Lower half of a single-use 100 ml filter unit that arrives with its membrane inside; 1,000 a year. Heights are in mm from the ledge it stands on.

Below: a rubber ring, 50.9 across up to 1.4, must grip it, and a guide 50.1 across reaches 4.5. A central boss, 14 across, reaches 11.5. In its 8 bore, an O-ring 7 x 1.5 in a 9.9 groove at 9 must seal the outlet.

Above: the membrane, 47 across, lies at 22.5 over an absorbent pad, 37 x 0.8. Forceps must catch its edge. A cylinder's lip presses it at 39.2 diameter. The cylinder's skirt, 53.4 inside, ends at 18.4; its bead arcs, 52.4 inside, snap in at 19.8.

Users hold this part while pulling the cylinder off with up to 40 N. Vacuum reaches 85 kPa.

This half supports the membrane, drains it and joins two push fits. Its flange and ribs branch off the main wall, which a thermoformed sheet cannot do, so it is injection moulded in medical PP with walls of about 1.2 mm.

The skirt's 50.6 mm bore is 0.3 mm under the rubber ring. The outlet is 7.5 mm across at the O-ring, which leaves (9.9 - 7.5) / 2 = 1.2 mm for the 1.5 mm cord. Its tip narrows to enter easily.

The membrane's seat is 47.4 mm across. The pad lies sunk inside it in a 37.6 mm recess, so the lip presses on hard plastic. Vacuum loads the pad with 0.085 x 1,110 = 94 N. 24 ribs carry it and leave channels to the outlet. Two flats, 22 mm from the axis, free the membrane's edge.

A 52.2 mm groove takes the beads, and two mould jaws form it. The 64 mm flange below is the handhold.

The model, in CadQuery:

```python
"""Unit base."""

import cadquery as cq

WAY_D = 8
SEAT_D = 47.4
SEAT_DEPTH = 0.6
NOTCH_R, NOTCH_DEPTH = 22, 1.2  # two flats leave the membrane's edge free for forceps
UNIT_D = 53
UNIT_WALL = 1.2
UNIT_BORE = UNIT_D - 2 * UNIT_WALL
UNIT_BASE_H, UNIT_FLANGE_D, UNIT_SEAT_Z, UNIT_OUTLET_Z, PAD_D, PAD_T = 18, 64, 22.5, 5, 37, 0.8
UNIT_SNAP_Z = 20


def profile(points):
    """The half section of a round piece, from (diameter, z) points; a third number rounds that corner."""
    corners = [(p[0] / 2, p[1]) for p in points]
    s = cq.Sketch().polygon(corners + corners[:1])
    for d, z, r in (p for p in points if len(p) == 3):
        s = s.reset().vertices(cq.selectors.NearestToPointSelector((d / 2, z, 0))).fillet(r)
    return s.reset()


def flats(reach, z0, z1):
    """What two flats at y = +-reach take away."""
    return (
        cq.Workplane("XY")
        .box(60, 10, z1 - z0, centered=(True, False, False))
        .translate((0, reach, z0))
        .mirror("XZ", union=True)
    )


def notches(seat):
    return flats(NOTCH_R, seat - NOTCH_DEPTH, seat + SEAT_DEPTH)


w, h, seat, outlet = UNIT_WALL, UNIT_BASE_H, UNIT_SEAT_Z, WAY_D - 0.3
rim, pad = seat + SEAT_DEPTH, seat - PAD_T

section = profile([
    (UNIT_BORE + 0.4, 0), (UNIT_D, 0), (UNIT_D + 0.3, h - w, 0.5), (UNIT_FLANGE_D, h - w), (UNIT_FLANGE_D, h),
    (UNIT_D - 0.8, h), (UNIT_D - 0.8, UNIT_SNAP_Z), (UNIT_D, UNIT_SNAP_Z), (UNIT_D, seat - 1), (SEAT_D + 2, rim),  # the groove takes the cylinder's bead
    (SEAT_D, rim), (SEAT_D, seat), (PAD_D + 0.6, seat), (PAD_D + 0.6, pad - 0.4),  # hard seat for a 47 mm membrane; the pad lies sunk inside it
    (outlet - 2 * w, pad - 1.4), (outlet - 2 * w - 0.3, UNIT_OUTLET_Z), (outlet - 1.1, UNIT_OUTLET_Z), (outlet - 0.3, UNIT_OUTLET_Z + 1.2), (outlet, pad - 1.4 - w, 0.4),
    (PAD_D + 2.4, pad - 0.4 - w), (PAD_D + 3.4, seat - w), (UNIT_BORE - 0.4, seat - w, 0.4), (UNIT_BORE, 0.5),
])
body = cq.Workplane("XZ").placeSketch(section).revolve(360, (0, 0, 0), (0, 1, 0))

# floors of the notches
floors = (
    cq.Workplane("XY", origin=(0, 0, pad - 0.4 - w))
    .circle((UNIT_BORE + 1) / 2)
    .circle((PAD_D + 2) / 2)
    .extrude(seat - 1 - (pad - 0.4 - w))
    .intersect(flats(NOTCH_R - w, 0, seat))
)
body = body.union(floors).cut(notches(seat))

for start, turn, root in ((4, 0, 1.8), (11, 15, 1.4)):  # long and short ribs carry the pad
    rib = (
        cq.Workplane("XZ")
        .polyline([(start, pad), (start, pad - root), (PAD_D / 2 + 0.6, pad - 0.8), (PAD_D / 2 + 0.6, pad)])
        .close()
        .extrude(0.4, both=True)
    )
    for i in range(12):
        body = body.union(rib.rotate((0, 0, 0), (0, 0, 1), turn + 30 * i))

result = body
```
